This is the insulating, self-extinguishing body of the male connector on a solar module's lead, for 1500 V DC. Let z 0 be the shoulder facing the cable gland.

- Mating end, face at z 38: mouth 9.7 x 5 mm for the plug's O-ring, bore 8.1 x 23 mm.
- The plug has two opposite arms, 6 mm wide, 15.5 mm long, 6.3 to 8.2 mm from the axis. Their hooks, undercut 15°, reach 9.0 mm and catch at z 26. Its contact's tip lies 17.5 mm past its landing face. Turned wrongly, it must not reach the pin.
- Pin: 4 mm, inserted from behind, tip at z 25.5, groove 3.25 mm from z 12 to 13.9.
- Gland: M15 x 1.5 nut thread to z -10, claw ring standing at z -5, 8.8 mm seal up to z -1.5.

Mated, it holds 80 N and IP68, outdoors, -40 to +85 °C, 25 years. 500,000 a year.

The mating sizes are given, so the work lies in holding the pin, the plug and the gland in one piece. Flame-retardant polycarbonate, injection-moulded, insulates and stays stiff at 85 °C.

**Pin.** It snaps into a collet of four fingers, 5.8 mm long. Their hooks leave a 3.35 mm opening and spring out 0.33 mm a side as the 4 mm pin passes. The gap of at least 0.8 mm round them gives that room.

**Latches.** Two wings have windows whose catching faces start at z 26.3, which gives the hooks 0.3 mm of play. At 80 N each bears 40 N on about 6 x 0.7 mm, or 10 MPa. The faces slope 15° to match, so a pull draws the hooks outward. The windows open sideways, where the mould halves can form them.

**Wrong turn.** A round 17.5 mm guard at the mouth stops the arms while the contacts are still 10.5 mm apart.

**Gland.** A cup carries the claw ring. Ahead of it the seat narrows from 8.8 to 8.0 mm and squeezes the seal.

CAD program (CadQuery, mm):

```python
"""Socket housing."""

from math import radians, tan
import cadquery as cq

WALL = 1.5
DRAFT = 1
CORE_DRAFT = 0.55
PLAY, SLIP, SNAP_PLAY = 0.1, 0.2, 0.3  # a side of close and of moulded fits, and behind a catch
BODY_D = 18.8
SLEEVE_D = 12
SOCKET_L = 38
MOUTH_D, MOUTH_L, BORE_D, BORE_L, PIN_D = 9.7, 5, 8.1, 23, 4  # PV male
ARM_X = 6.3
ARM_T = 1.9
ARM_W = 6
ARM_L = 15.5
LATCH_L = 12
LATCH_HOOK = 15
WING_W, CHEEK_X, COLLAR_T, WAIST_D, GUARD_D = 9, 7.3, 2, 10.6, 17.5
THREAD_D = 15
THREAD_L = 10
CUP_D = 11.2
CUP_Z = -5
SEAT_D = 8
SEAT_Z = -1
THROAT_D = 6.6
GLAND_SEAL_D = 8.8
LEAD_IN = 0.8
CRIMP_Z = 1
PIN_GROOVE_D = 3.25
PIN_GROOVE_Z = 12
PIN_GROOVE_L = 1.9
COLLET_D, COLLET_Z, COLLET_SLIT = 6.3, 8, 1
ON_FLOOR = (True, True, False)


def drafted(height, angle=DRAFT):
    return height * tan(radians(angle))


def turned(*profile):
    """A body of revolution about z, from (diameter, z)."""
    points = [(diameter / 2, z) for diameter, z in profile]
    return cq.Workplane("XZ").polyline(points).close().revolve(360, (0, 0, 0), (0, 1, 0))


def connector_body(length, pocket_end):
    """Gland thread, collar and sleeve, between two cored wings."""
    pocket = (
        cq.Workplane("XZ", origin=(0, WING_W / 2, (COLLAR_T + pocket_end) / 2))
        .rect(2 * CHEEK_X, pocket_end - COLLAR_T)
        .extrude((WING_W - WALL) / 2, taper=DRAFT)
    )
    return (
        cq.Workplane("XY")
        .circle(BODY_D / 2)
        .extrude(length)
        .intersect(cq.Workplane("XY").box(BODY_D, WING_W, length, centered=ON_FLOOR))
        .cut(pocket)
        .cut(pocket.mirror("XZ"))
        .union(turned((0, -THREAD_L), (THREAD_D, -THREAD_L), (THREAD_D, 0), (BODY_D, PLAY), (BODY_D, COLLAR_T - PLAY),
                      (WAIST_D, COLLAR_T + 0.5), (WAIST_D, pocket_end - 3), (SLEEVE_D, pocket_end - 1), (SLEEVE_D, length), (0, length)))
    )


def gland_bore():
    """A cup on whose floor the claw ring stands, the seal's tapered seat, and a funnel for the contact."""
    return [(0, -THREAD_L), (CUP_D + SLIP, -THREAD_L), (CUP_D, CUP_Z), (GLAND_SEAL_D, CUP_Z), (SEAT_D, SEAT_Z),
            (THROAT_D, SEAT_Z), (THROAT_D - SLIP, 0), (PIN_D + 2 * SLIP, CRIMP_Z)]


def drafted_slot(length, width, height, origin):
    """A rectangular slot that widens toward +z."""
    growth = 2 * drafted(height, CORE_DRAFT)
    return (
        cq.Workplane("XY", origin=origin)
        .rect(length, width)
        .workplane(offset=height)
        .rect(length + growth, width + growth)
        .loft(ruled=True)
    )


def cross(diameter, width, start, end):
    """Two crossed slots in a round bore, opening toward +z."""
    slot = drafted_slot(2 * diameter, width, end - start, (0, 0, start))
    end_diameter = diameter + 2 * drafted(end - start, CORE_DRAFT)
    return (
        slot.union(slot.rotate((0, 0, 0), (0, 0, 1), 90))
        .intersect(turned((0, start), (diameter, start), (end_diameter, end), (0, end)))
    )


def arm_passages():
    outside = ARM_X + ARM_T + PLAY
    passage = drafted_slot(outside - SLEEVE_D / 2, ARM_W + 2 * SLIP, ARM_L,
                           ((outside + SLEEVE_D / 2) / 2, 0, SOCKET_L - ARM_L))
    return passage.mirror("YZ", union=True)


def pin_bore():
    """It narrows to the hooks of a collet, which snap into the pin's groove."""
    return [*gland_bore(), (PIN_D + PLAY, PIN_GROOVE_Z), (PIN_GROOVE_D + PLAY, PIN_GROOVE_Z + PIN_GROOVE_L - LEAD_IN)]


window, catch = SOCKET_L - ARM_L - 2, SOCKET_L - LATCH_L + SNAP_PLAY
floor, mouth, hooks = SOCKET_L - BORE_L, SOCKET_L - MOUTH_L, PIN_GROOVE_Z + PIN_GROOVE_L - PLAY

head = (
    cq.Workplane("XY", origin=(0, 0, SOCKET_L - ARM_L))
    .box(BODY_D, WING_W, ARM_L, centered=ON_FLOOR)
    .edges("|Z")
    .fillet(WALL)
)
# A round guard, on which the arms of a plug that is turned wrongly stop before the contacts meet
guard = turned((0, SOCKET_L - COLLAR_T), (GUARD_D, SOCKET_L - WALL), (GUARD_D, SOCKET_L), (0, SOCKET_L))

# windows in which the plug's arms catch
hook = [(x, catch + drafted(x - ARM_X - ARM_T, LATCH_HOOK)) for x in (BODY_D, SLEEVE_D / 2)]
windows = (
    cq.Workplane("XZ", origin=(0, WING_W, 0))
    .polyline([(SLEEVE_D / 2, window), (BODY_D, window), *hook])
    .close()
    .offset2D(drafted(WING_W, CORE_DRAFT), "intersection")
    .extrude(WING_W, taper=CORE_DRAFT)
    .mirror("XZ", union=True)
    .mirror("YZ", union=True)
)

bore = turned(*pin_bore(), (PIN_GROOVE_D + PLAY, hooks), (COLLET_D - 2 * drafted(hooks - COLLET_Z, CORE_DRAFT), hooks),
              (COLLET_D, COLLET_Z), (BORE_D - 2 * drafted(floor - COLLET_Z, CORE_DRAFT), COLLET_Z), (BORE_D, floor), (BORE_D + SLIP, mouth),
              (MOUTH_D, mouth), (MOUTH_D, SOCKET_L - 0.6), (MOUTH_D + 0.6, SOCKET_L), (0, SOCKET_L))

socket = (
    connector_body(SOCKET_L, window - WALL)
    .union(head)
    .union(guard)
    .cut(windows)
    .cut(arm_passages())
    .cut(bore)
    .cut(cross((COLLET_D + BORE_D) / 2, COLLET_SLIT, COLLET_Z, floor))
)

result = socket
```
